Carries one track sprocket of a patrol robot and takes its torque from a coupling. Positions in mm along the axis, outward from the tub's wall:

- Coupling hub, bore 20, keyed 6 wide: 20.1 to 41.1. The gearbox's own shaft ends at 7.7.
- Two 6204 bearings (20 × 47 × 14): 48 to 62 and 70 to 84. Their outer rings are held between a circlip at 48 and a shoulder at 84.
- Seal sleeve, bore 20: 84 to 95.
- Sprocket hub, bore 20, keyed 6 wide: 95 to 125. It must be clamped against the sleeve, and come off outward.
- Torque: 19 N m rated, 40 N m peak, both ways. The track pulls with up to 860 N at 110.
- Mud and water reach the outer end.
- 50 a year.

Everything on this shaft has a 20 mm bore, so the shaft is 20 mm with one collar. The collar, 25 mm across and 8 long, fills the space between the bearings, and each is pressed up to it from its own end. The bearing seats are 20.01 mm; the rest is 19.98, so hubs and sleeve slide on.

At the coupling keyway about 16.5 mm of core is left, and 40 N m gives 45 MPa of shear. The track's pull adds 860 × 33 = 28 N m at the outer bearing's middle, or 36 MPa of bending. 303 stainless carries that, turns easily and needs no coating where it gets wet.

The shaft runs from 15 to 124.5: 7.3 mm short of the gearbox's shaft, and 0.5 mm inside the sprocket's hub, so a washer under an M8 end screw clamps the hub and not the shaft. The keyways, 28 and 25 mm long, are milled 3.5 deep.

The model, in OpenSCAD:

```openscad
// Drive shaft. The bearings are pressed on up to the collar; the coupling's hub clamps one end, and the end screw the sprocket on the other.

$fn = 96;
eps = 0.01;

M8_PITCH = 1.25;
SHAFT_D = 20;
SHAFT_ENDS = [15, 124.5];
SHAFT_COLLAR = 25;
SHAFT_SLIP = 0.02;
SHAFT_PRESS = 0.01;
KEY_W = 6;
KEY_DEEP = 3.5;
SHAFT_KEYS = [[30.5, 28], [110, 25]];  // middle and length of each key
SHAFT_TAP = 20;
DRIVE_BEARING = [20, 47, 14];  // 6204
DRIVE_BEARING_Z = [48, 70];

SLEEVE_Z = DRIVE_BEARING_Z[1] + DRIVE_BEARING[2];

slip = SHAFT_D - SHAFT_SLIP;
seat = SHAFT_D + SHAFT_PRESS;
start = SHAFT_ENDS[0];
end = SHAFT_ENDS[1];
inner = DRIVE_BEARING_Z[0];
outer = DRIVE_BEARING_Z[1];
collar = inner + DRIVE_BEARING[2];
end_chamfer = 0.5;
collar_chamfer = 0.3;

// Half the section of the shaft: radius, z.
module half_section() {
    polygon([
        [0, start],
        [slip / 2 - end_chamfer, start],
        [slip / 2, start + end_chamfer],
        [slip / 2, inner - 0.5],
        [seat / 2, inner],
        [seat / 2, collar],
        [SHAFT_COLLAR / 2 - collar_chamfer, collar],
        [SHAFT_COLLAR / 2, collar + collar_chamfer],
        [SHAFT_COLLAR / 2, outer - collar_chamfer],
        [SHAFT_COLLAR / 2 - collar_chamfer, outer],
        [seat / 2, outer],
        [seat / 2, SLEEVE_Z - 0.5],
        [slip / 2, SLEEVE_Z],
        [slip / 2, end - end_chamfer],
        [slip / 2 - end_chamfer, end],
        [0, end]
    ]);
}

// Blind tapped hole down from the origin, drilled three pitches deeper.
module tapped(size, pitch, depth) {
    drill = round((size - pitch) * 10) / 10;
    translate([0, 0, -depth])
        cylinder(d = size, h = depth + eps);
    translate([0, 0, -depth - 3 * pitch])
        cylinder(d = drill, h = depth + 3 * pitch + eps);
}

// Round-ended keyway along z, cut outwards in +x.
module keyway(length) {
    rotate([0, 90, 0])
        linear_extrude(KEY_W)
            hull()
                for (side = [-1, 1])
                    translate([side * (length - KEY_W) / 2, 0])
                        circle(d = KEY_W);
}

difference() {
    rotate_extrude() half_section();

    translate([0, 0, end]) tapped(8, M8_PITCH, SHAFT_TAP);

    for (key = SHAFT_KEYS)
        translate([SHAFT_D / 2 - KEY_DEEP, 0, key[0]])
            keyway(key[1]);
}
```
